Steering surface at the back of a model glider's short swept fin.

Datum: point O on the hinge axis, which leans back 22° from vertical. Distances along the axis are from O, in mm.
- A servo below drives it through a coupler, which is glued to it: 5 mm bore with a flat, 4.5 across the flat, 5 deep, top face at −3. It also carries the foot.
- The fin has one hinge lug, 3 thick, centred at 88, for a 1.5 wire. The wire must be removable from above with pliers.
- The fin's post has its rear face 5 ahead of the axis.
- The fin's floor lies just under a level 4 above O. Its top is level, 94 above O.
- Trailing edge: 24 behind the axis at the foot, 26 at the top, measured level.
- Swing 25° each way; air load 0.01 N m.
- Outdoors, in sun. Keep it light: it sits at the tail.
- 150 a year.

A hollow, tapering body with a drive stub and a hinge slot in one piece suits PA12 printed from powder. The walls are 0.85 mm, with solid material only round the wire and the stock.

The nose is a 4 mm radius about the hinge, so it clears the post by 1 mm at every angle. Below, a 7 mm stock ends in a D-shaped stub, 0.1 mm smaller than the coupler's bore. Glue fills the gap, which would otherwise let the rudder rattle 2° each way. The torque is small: even if the flat alone takes it, at its edge 1.5 mm from its middle, 0.01 N m is 7 N.

The lug enters a slot 3.8 mm wide, 0.4 mm clear on each side. Above the lug the wire's hole is drilled to 1.55 mm, so a drop of glue holds the wire there. Below, it is 1.8 mm and the wire passes freely. The hole runs out through the top, where pliers can reach the wire. A 4 mm hole in the top lets loose powder out.

CAD program (CadQuery, mm):

```python
"""Rudder. With its wire drawn and its servo lowered, it tips aside off the lug and lifts out.

Drawn in the glider's frame: x = 0 is the glider's nose and +x points forward, +y left and +z up. Point O of the brief is RUDDER_AT; in the frame RUDDER, z runs up the hinge axis from O."""

import math
import cadquery as cq

FIN = [(78, -872, -1033, 10), (90, -884, -1036, 8.5), (103, -901, -1040, 7.5), (126, -936, -1049, 7), (151, -972, -1060, 6.5),
       (166, -983, -1067, 6.2), (182, -987, -1075, 6)]
FIN_TOP = FIN[-1][0]
TAIL_TAPER = 0.4  # how much a section thins toward its trailing edge
TAIL_WALL = 0.85
SEAM = 0.09
PLAY = 0.1
SLOT_PLAY = 0.3  # on the wire's diameter below the lug, where it passes freely
POWDER_HOLE = 4
KNUCKLE_PLAY = 0.4
RUDDER_AT = (-1011, 0, 88)
RUDDER_LEAN = 22
RUDDER_FOOT = 92
RUDDER_NOSE = 4
RUDDER_WIRE, RUDDER_WIRE_Z, RUDDER_WIRE_SEAT, RUDDER_LUG_Z, LUG_THICK = 1.5, (78.5, 103.5), 1.55, 88, 3  # a drop of glue holds the wire in the rudder; pliers twist it out by its proud end
STOCK_D = 7
STOCK_Z = (-3, 8)
STOCK_STUB = (5, 4.5, 5)


def between(rows, at):
    """The row of a table at any place along its first column, on a smooth curve through the given rows."""
    rows = sorted(rows)
    k = min(max(sum(r[0] <= at for r in rows) - 1, 0), len(rows) - 2)

    def slope(i, c):
        before, after = [(rows[j + 1][c] - rows[j][c]) / (rows[j + 1][0] - rows[j][0]) for j in (max(i - 1, 0), min(i, len(rows) - 2))]
        a, b = rows[i][0] - rows[max(i - 1, 0)][0], rows[min(i + 1, len(rows) - 1)][0] - rows[i][0]
        return (before * b + after * a) / (a + b)

    h = rows[k + 1][0] - rows[k][0]
    t = (at - rows[k][0]) / h
    return [(1 + 2 * t) * (1 - t) ** 2 * rows[k][c] + t * t * (3 - 2 * t) * rows[k + 1][c] + h * t * (1 - t) * ((1 - t) * slope(k, c) - t * slope(k + 1, c))
            for c in range(1, len(rows[0]))]


def curve(points):
    """A spline with one step of its parameter from point to point, so that sections match in a loft."""
    return cq.Edge.makeSpline([cq.Vector(*p) for p in points], parameters=list(range(len(points))))


def depth(s, taper):
    """Depth of an aerofoil at the share s of its chord; 1 at its crest."""
    crest = (2 + 3 * taper - math.sqrt((2 + 3 * taper) ** 2 - 16 * taper)) / (8 * taper)
    shape = lambda v: math.sqrt(max(v * (1 - v), 0)) * (1 - taper * v)
    return shape(s) / shape(crest)


def foil_point(front, back, high, angle, wall, taper):
    """A point (x, height) of one side of an aerofoil, that far inside it: angle 0 is the nose, pi the tail."""
    at = lambda a: (front + (back - front) * (1 - math.cos(a)) / 2, math.copysign(high, math.sin(a)) * depth((1 - math.cos(a)) / 2, taper))
    (x, h), (x0, h0), (x1, h1) = at(angle), at(angle - 1e-4), at(angle + 1e-4)
    run = math.hypot(x1 - x0, h1 - h0)
    return x - wall * (h1 - h0) / run, h + wall * (x1 - x0) / run


def foil(front, back, high, wall, taper, first=0.0, count=16, floor=SEAM):
    """One side of an aerofoil from a share of its chord to the tail. It ends where it comes down to floor."""
    def end(outer):
        inner = 1.2
        for _ in range(30):
            middle = (inner + outer) / 2
            inner, outer = (middle, outer) if foil_point(front, back, high, middle, wall, taper)[1] > floor else (inner, middle)
        return inner

    a, b = max(end(0), math.acos(1 - 2 * first)), end(math.pi)
    points = [foil_point(front, back, high, a + (b - a) * k / count, wall, taper) for k in range(count + 1)]
    return [(x, floor if h < floor + 1e-3 else h) for x, h in points]


ALL = (-1200, 1200)
RUDDER = cq.Plane(cq.Location(RUDDER_AT, (0, 1, 0), -RUDDER_LEAN))


def block(x, z):
    """A box right across the rudder, between pairs of x and z in its frame."""
    return (cq.Workplane(RUDDER).workplane(offset=z[0]).center((x[0] + x[1]) / 2, 0)
            .rect(x[1] - x[0], ALL[1] - ALL[0]).extrude(z[1] - z[0]))


def rod(d, z, x=0):
    """A cylinder along the hinge axis, between a pair of z in the rudder's frame."""
    return cq.Workplane(RUDDER).workplane(offset=z[0]).center(x, 0).circle(d / 2).extrude(z[1] - z[0])


def both_ways(size):
    return -size / 2, size / 2


def ahead_of_rudder(ahead, z):
    """The point (x, z) that lies so far ahead of the rudder's hinge, square to it."""
    lean = math.radians(RUDDER_LEAN)
    return RUDDER_AT[0] + ahead / math.cos(lean) - (z - RUDDER_AT[2]) * math.tan(lean), z


def rudder_body(wall, foot, top):
    wires, lean = [], math.radians(RUDDER_LEAN)
    for k in range(6):
        z = foot + (top - foot) * k / 5
        front, back, _ = between(FIN, z)
        x = ahead_of_rudder(0, z)[0]
        share, r = (front - x + 0.3) / (front - back), RUDDER_NOSE - wall
        side = foil(front, back, RUDDER_NOSE / depth(share, TAIL_TAPER), wall, TAIL_TAPER, first=share, count=7)
        left, right = [(u, h, z) for u, h in side], [(u, -h, z) for u, h in side[::-1]]
        nose = [(x + r * math.cos(a) / math.cos(lean), r * math.sin(a), z) for a in (math.radians(v) for v in (-60, -30, 0, 30, 60))]
        tail = cq.Edge.makeLine(cq.Vector(*left[-1]), cq.Vector(*right[0]))
        wires.append(cq.Wire.assembleEdges([curve(left), tail, curve(right), curve(right[-1:] + nose + left[:1])]))
    return cq.Workplane(obj=cq.Solid.makeLoft(wires))


def stock_stub(grow=0.0):
    """The end of the rudder's stock, with its flat to the front, below the stock's shoulder."""
    d, flat, length = STOCK_STUB
    return rod(d + grow, (STOCK_Z[0] - length - grow, STOCK_Z[0])).intersect(block((-d, flat - (d - grow) / 2), ALL))


hollow = (
    rudder_body(TAIL_WALL, RUDDER_FOOT + 1, FIN_TOP - 1)
    .cut(block((-4.5, 6), (RUDDER_WIRE_Z[0] - 1.5, 120)))
    .cut(block((-5.5, 6), (-5, STOCK_Z[1] + 4)))
)
result = (
    rudder_body(0, RUDDER_FOOT, FIN_TOP)
    .cut(hollow)
    .union(rod(STOCK_D, STOCK_Z))
    .union(stock_stub(-PLAY))
    .cut(block((-3.2, 6), [RUDDER_LUG_Z + d for d in both_ways(LUG_THICK + 2 * KNUCKLE_PLAY)]))
    .cut(rod(RUDDER_WIRE_SEAT, (RUDDER_LUG_Z, 120)))
    .cut(rod(RUDDER_WIRE + SLOT_PLAY, (RUDDER_WIRE_Z[0], RUDDER_LUG_Z)))
    .cut(rod(POWDER_HOLE, (92, 115), x=-9))
)
```
